Design a rack power unit's lower case half. It carries everything; a 1 mm cover closes top and right. Case: 73.5 x 40 x 515 mm. Datum: middle of the lower front edge; x right, y rearward, z up.

- Cover hooks, 1.1 inside its right wall, necks 3 high, drop in at y 242.5, 350.5, 510, z 7, then slide 4 forward. Its left flange rests at z 29.5.
- Board standoffs, 4.2 mm: (±28, 44), (4.5, 172), (2.5, 284.5), (−3.5, 366), (−5, 493), (29, 497).
- Fan, 40 mm square, corners R4, flush with floor to y 29.5.
- M3 screws: floor (±27, 7); left (y, z): (7, 32), (180, 34), (345, 34), (509, 34); right: (515.5, 11), through the cover's ear into a thread in this half. Heads: countersunk 120°, 5.5 across.
- Latch: teeth at y 6.5 to 16, z 12.4 and 25.6; rivets at y 48 and 57, z 19.
- Spring finger strips, 0.05 mm steel, hook through the sheet with two legs 8.4 apart in y: floor, 42.25 long, middle at (0, 61.5); left wall, 23.25 long, middle at (y, z) (24.5, 20).
- Left end reaches y 525.

Mass 2.2 kg; indoors; 100,000 a year.

At 100,000 a year a progressive die pays, and galvanised 1 mm coil needs no paint. Floor and left wall come from one bend of 1 mm inside radius.

A 12 mm lip along the right edge stiffens the floor and takes the cover's hooks. Its three L-slots are open at the top for the drop and run forward for the 4 mm slide; at 3.4 mm high they leave 0.2 mm above and below each neck. The lip starts at y 36, clear of the fan and panel.

Three half-sheared pegs, 3 mm across and 0.6 mm deep, hold up the cover's flange without an added piece. The fan stands in a 39 x 30.2 mm window; its rounded corners let it pass. Slots 2.2 mm wide let the latch teeth through. All screws through the base are countersunk, so the case still slides in its bay. A rounded ear 10 mm long reaches y 525.

The model, in FreeCAD:

```python
"""Base."""

import math

import FreeCAD as App
import Part
from FreeCAD import Vector

W, H, L = 73.5, 40, 515
T, R = 1, 1  # sheet, inside bend radius
OUT, IN, BEND = W / 2, W / 2 - T, R + T
EAR_L, EAR_Z, EAR_R = 10, (3, 20), 1.5
WINDOW_W, WINDOW_L = 39, 30.2  # the fan stands flush in top and floor
LANCE_L, LANCE_W, LANCE_Z, LANCE_YS = 7, 3, 7, (236, 344, 503.5)
LIP_Y, LIP_H, COVER_SLIDE = 36, 12, 4  # the right lip and its L-slots
FLANGE_Z = 29.5
REST_D, REST_H, REST_YS = 3, 0.6, (90, 260, 470)  # half-sheared pegs in the left wall, on which the cover's left flange rests
M3, M3_CLEAR, CSK_D, CSK_ANGLE, COLLAR_H = 3, 3.2, 5.7, 120, 1.1
RIVET_D = 2.5
RIVET_HEAD = 4.5
PAIR_PLAY = 0.2  # rivets that go in as a pair through bent pieces, whose holes scatter
GRILLE_Y = 509

EAR_SCREW = (L + 0.5, 11)
PANEL_SCREW_Y = 7
FLOOR_SCREWS = [(PANEL_SCREW_Y, x) for x in (-27, 27)]  # points are (y, x)
LEFT_SCREWS = [(32, PANEL_SCREW_Y), (34, 180), (34, 345), (34, GRILLE_Y)]  # points are (z, y)
RESTS = [(FLANGE_Z - REST_D / 2, y) for y in REST_YS]
FINGER_T = 0.05
FINGER_SPAN = 8.4
FINGER_PITCH = 4.75
LONG_FINGERS, SHORT_FINGERS, LONG_Y, SHORT_Y = 9, 5, 61.5, 24.5
FINGER_SLOT = 1.2
HANDLE_Z = 19
LEAF_T = 0.8
LEAF_R = 3.2
LEAF_RIVET_YS = (48, 57)
TOOTH_YS = (6.5, 16)
TOOTH_NECK = 6
TOOTH_SLOT = 2.2
TOOTH_Z = TOOTH_NECK / 2 + LEAF_R + LEAF_T / 2
LEAF_RIVETS = [(HANDLE_Z, y) for y in LEAF_RIVET_YS]
STANDOFF_D = 4.2
PLAIN_MOUNTS, EARTH_MOUNTS = [(-28, 44), (28, 44), (4.5, 172), (2.5, 284.5), (29, 497)], [(-3.5, 366), (-5, 493)]
MOUNTS = PLAIN_MOUNTS + EARTH_MOUNTS

X, Z = Vector(1, 0, 0), Vector(0, 0, 1)


def row(count, pitch):
    return [pitch * (k - (count - 1) / 2) for k in range(count)]


def block(xs, ys, zs):
    """A box between limits."""
    size = [b - a for a, b in (xs, ys, zs)]
    return Part.makeBox(*size, Vector(xs[0], ys[0], zs[0]))


def about(middle, size):
    return middle - size / 2, middle + size / 2


def countersink(point, direction, hole_d, head_d):
    """A countersunk hole through the sheet, from its outside."""
    hole = Part.makeCylinder(hole_d / 2, T, point, direction)
    depth = head_d / 2 / math.tan(math.radians(CSK_ANGLE / 2))
    return hole.fuse(Part.makeCone(head_d / 2, 0, depth, point, direction))


def long_edges(shape, z):
    """The edges along the sheet at one height."""
    return [e for e in shape.Edges if e.BoundBox.YLength > L / 2 and abs(e.CenterOfMass.z - z) < 0.01]


tab_y = LANCE_YS[-1] + LANCE_L / 2 + COVER_SLIDE + 0.5

# folded sheet: left wall, floor and lip
profile = [
    (-OUT, H - T), (-OUT, 0), (IN, 0), (IN, LIP_H),
    (IN - T, LIP_H), (IN - T, T), (-IN, T), (-IN, H - T),
]
outline = Part.makePolygon([Vector(x, 0, z) for x, z in profile + profile[:1]])
base = Part.Face(outline).extrude(Vector(0, L, 0))
base = base.makeFillet(R, long_edges(base, T))
base = base.makeFillet(BEND, long_edges(base, 0))

ear = block((-OUT, -IN), (L, L + EAR_L), EAR_Z)
ear = ear.makeFillet(EAR_R, [
    e for e in ear.Edges
    if e.BoundBox.ZLength < 0.01 and abs(e.CenterOfMass.y - L - EAR_L) < 0.01
])
base = base.fuse(ear)  # left ear
base = base.fuse(block((IN - T, IN), (tab_y, L + 5), (EAR_Z[0], LIP_H + 4)))  # tab for the screw through the cover's right ear
base = base.cut(block((IN - BEND - 0.5, IN), (0, LIP_Y), (0, LIP_H)))
base = base.fuse(block((IN - BEND - 0.5, IN - 0.5), (0, LIP_Y - 1.5), (0, T)))
base = base.cut(block(about(0, WINDOW_W), (0, WINDOW_L), (0, T)))

for y in LANCE_YS:  # L-slots for the cover's lances
    front, rear = y + 0.5, y + LANCE_L / 2 + 0.5
    base = base.cut(block((IN - T, IN), (front, rear + COVER_SLIDE), about(LANCE_Z, LANCE_W + 0.4)))
    base = base.cut(block((IN - T, IN), (front + COVER_SLIDE, rear + COVER_SLIDE), (LANCE_Z, LIP_H)))

for z in row(2, 2 * TOOTH_Z):  # slots for the latch's teeth
    base = base.cut(block((-OUT, -IN), (TOOTH_YS[0] - 0.5, TOOTH_YS[1] + 0.5), about(HANDLE_Z + z, TOOTH_SLOT)))

for y in row(2, FINGER_SPAN - FINGER_T + FINGER_SLOT):  # finger slots in floor and left wall
    base = base.cut(block(about(0, LONG_FINGERS * FINGER_PITCH), about(LONG_Y + y, FINGER_SLOT), (0, T)))
    base = base.cut(block((-OUT, -IN), about(SHORT_Y + y, FINGER_SLOT), about(H / 2, SHORT_FINGERS * FINGER_PITCH)))

# countersinks
for y, x in FLOOR_SCREWS:
    base = base.cut(countersink(Vector(x, y, 0), Z, M3_CLEAR, CSK_D))
for z, y in LEFT_SCREWS:
    base = base.cut(countersink(Vector(-OUT, y, z), X, M3_CLEAR, CSK_D))
for z, y in LEAF_RIVETS:
    base = base.cut(countersink(Vector(-OUT, y, z), X, RIVET_D + PAIR_PLAY, RIVET_HEAD))

# tapped M3 collar, drawn from the tab under the cover's right ear
collar = Vector(IN - T - COLLAR_H, *EAR_SCREW)
base = base.fuse(Part.makeCylinder((M3 + T) / 2, COLLAR_H, collar, X))
base = base.cut(Part.makeCylinder(M3 / 2, COLLAR_H + T, collar, X))

# pegs inside the left wall, and their hollows outside
for z, y in RESTS:
    base = base.fuse(Part.makeCylinder(REST_D / 2, REST_H, Vector(-IN, y, z), X))
    base = base.cut(Part.makeCylinder(REST_D / 2, REST_H, Vector(-OUT, y, z), X))

for x, y in MOUNTS:
    base = base.cut(Part.makeCylinder(STANDOFF_D / 2, T, Vector(x, y, 0)))

result = base.removeSplitter()
Part.show(result)
```
